Two cables plug into a holder in a rover's side wall and run on along that wall. If one is snagged, the pull must not reach its plug. This piece holds both cables; 20 are needed a year.

Measured from the holder's middle, with the wall's face as z = 0:

- Seat in the holder: 9.4 × 16.4, corners R1, floor at z = −2.
- M3 thread in the centre of that floor.
- Cables: 2.4 mm, polyurethane sheath, parallel to the seat's short side at y = ±5. Their axes lie at z = −2.75, and grooves in the holder support them from below.
- A leg sweeps past at z = 8.
- Outdoors, −40 °C, snow. It is removed whenever a leg's lead is changed.

The cables' tops stand at −1.55, which is 0.45 above the seat's floor. A flat plate pulled down onto that floor therefore squeezes each by 0.45 / 2.4, about a fifth. The floor stops the plate, so the squeeze does not depend on how hard the screw is turned. No grooves are needed in the clamp itself.

It is a printed ABS plate, 9 × 16 × 3, with 0.2 play all round in its seat. One countersunk M3 screw between the cables loads both alike. At 3 mm thick, 1.3 mm of plate is left under the countersink, and the clamp stands only 1 mm out of the wall, far from the leg.

The lower edges have a 0.4 chamfer where the sheaths pass. The upper ones have 0.8.

The part in OpenSCAD (millimetres):

```openscad
// Cable clamp. Its underside lies on z = 0 here, which is the seat's floor, at z = -2 from the wall's face.

$fn = 96;

CLAMP = [9, 16, 3];  // pinches both cables by a fifth, so that no pull reaches the plugs
M3_CLEAR = 3.4;
M3_SINK = 6.8;
LEAD_IN = 0.4;
CORNER = 1;
eps = 0.01;

// One rounded corner, chamfered at both ends
module corner() {
    cylinder(h = LEAD_IN, r1 = CORNER - LEAD_IN, r2 = CORNER);
    translate([0, 0, CLAMP[2] - 2 * LEAD_IN])
        cylinder(h = 2 * LEAD_IN, r1 = CORNER, r2 = CORNER - 2 * LEAD_IN);
}

module body() {
    hull()
        for (x = [-1, 1], y = [-1, 1])
            translate([x * (CLAMP[0] / 2 - CORNER), y * (CLAMP[1] / 2 - CORNER), 0])
                corner();
}

// Through hole with a 90 degree countersink in the top
module screw_hole() {
    sink_depth = (M3_SINK - M3_CLEAR) / 2;
    translate([0, 0, -eps])
        cylinder(h = CLAMP[2] + 2 * eps, d = M3_CLEAR);
    translate([0, 0, CLAMP[2] - sink_depth])
        cylinder(h = sink_depth + eps, r1 = M3_CLEAR / 2, r2 = M3_SINK / 2 + eps);
}

difference() {
    body();
    screw_hole();
}
```
